Each arm of the toy is worked by a cord, and this slider has to grip the cord's end by itself when a child plugs the arm in. Datum: the axis of its driving rod's 2.8 mm eye (acetal for seven of eight); the rod lies at z = 0.1 to 2.0, with z = 0 at the cord. The track is 6.1 mm wide and runs from z = -2.2 to 2.2. Its side rails start 21.5 from the hub's axis, but a floor groove, 1.8 wide and 0.7 deep, starts at 13. The eye travels from 16 to 39. At 39 the cord's ball lies against a wall: head 3.2 across and 2 long, domed inward, its flat back 8.5 beyond the eye, then a 2 mm neck, 3.1 long, and a 3.8 mm collar, which is what meets the wall. The slider must take it with about 5 N, pull and push it with 3, and let go near 25 N. Room beyond the track: 3.7 mm radius. 800,000 a year.

To catch a ball unaided the slider needs jaws that spring, so it is moulded in nylon, which also runs well against the seven acetal rods. Two jaws, 0.8 mm thick, reach past the ball and hook behind its flat back with 0.45 mm of bite each. They bend over 5.2 mm, so the strain is 1.5 × 0.8 × 0.45 / 5.2² = 2%, which nylon takes. The hooks are 9.4 mm from the peg, 0.9 beyond the ball's back, so they still close when play shortens the stroke. Sloped tips let the ball in easily; the square backs hold it until about 25 N, a force to be tested.

A 1.4 mm pusher between the jaws bears on the dome for the outward stroke. The foot is 5.8 mm wide for the rails. Near the hub it leaves them, so a 1.6 mm keel underneath keeps it straight in the floor groove. The 2.6 mm peg for the rod is moulded on.

CAD program (CadQuery, mm):

```python
"""Slider. Its jaws pick the tendon's ball up by themselves, at the outer end of the first stroke after the arm is plugged in."""

import cadquery as cq

PLAY = 0.2  # across a moulded running fit
LEAD_IN = 0.3  # chamfer on bores, pegs and shafts
BALL_D = 3.2
BALL_H = 2
LAYER = 1.9
PEG_D = 2.6
EYE_D = 4.6
SLIDER_W, SLIDER_L, SLIDER_HEAD, JAW_FROM = 5.8, 11.2, 2.8, 4.2  # lengths from its peg
BALL_AT, HOOK_AT = 8.5, 9.4  # likewise: the hooks run past the ball by more than the play of the pins
JAW_T, JAW_BITE, PUSHER_W = 0.8, 0.45, 1.4  # the jaws take the ball with 5 N, and let it go at 25 N
KEEL_W = 1.6
KEEL_H = 0.6

LOW, HIGH = (-LAYER - PLAY / 2, -PLAY / 2), (PLAY / 2, LAYER + PLAY / 2)


def peg():
    return (
        cq.Workplane("XY", origin=(0, 0, LOW[1]))
        .circle(PEG_D / 2)
        .extrude(HIGH[1] - LOW[1])
        .edges(">Z")
        .chamfer(LEAD_IN)
    )


inside, barb = (BALL_D + PLAY) / 2, BALL_D / 2 - JAW_BITE
height = HIGH[1] - LOW[0]

body = (
    cq.Workplane("XY", origin=(-EYE_D / 2, 0, LOW[0]))
    .box(JAW_FROM + EYE_D / 2, SLIDER_W, LAYER, centered=(False, True, False))
    .edges("|Z")
    .fillet(0.5)
)

jaw = (
    cq.Workplane("XY", origin=(0, 0, LOW[0]))
    .polyline([
        (SLIDER_HEAD, inside),
        (HOOK_AT, inside),
        (HOOK_AT, barb),
        (HOOK_AT + 0.4, barb),
        (SLIDER_L, inside),
        (SLIDER_L, inside + JAW_T - 0.2),
        (HOOK_AT, inside + JAW_T),
        (SLIDER_HEAD, inside + JAW_T),
    ])
    .close()
    .extrude(height)
)

head = cq.Workplane("XY", origin=(SLIDER_HEAD, 0, LOW[0])).box(
    JAW_FROM - SLIDER_HEAD, 2 * inside, height, centered=(False, True, False)
)
pusher = cq.Workplane("XY", origin=(SLIDER_HEAD, 0, LOW[0])).box(
    BALL_AT - BALL_H - SLIDER_HEAD, PUSHER_W, height, centered=(False, True, False)
)

keel = (
    cq.Workplane("XY", origin=((JAW_FROM - EYE_D / 2) / 2, 0, LOW[0]))
    .slot2D(JAW_FROM + EYE_D / 2 - 0.4, KEEL_W)
    .extrude(-KEEL_H - PLAY)
)

result = (
    body.union(head)
    .union(pusher)
    .union(jaw)
    .union(jaw.mirror("XZ"))
    .union(keel)
    .union(peg())
)
```
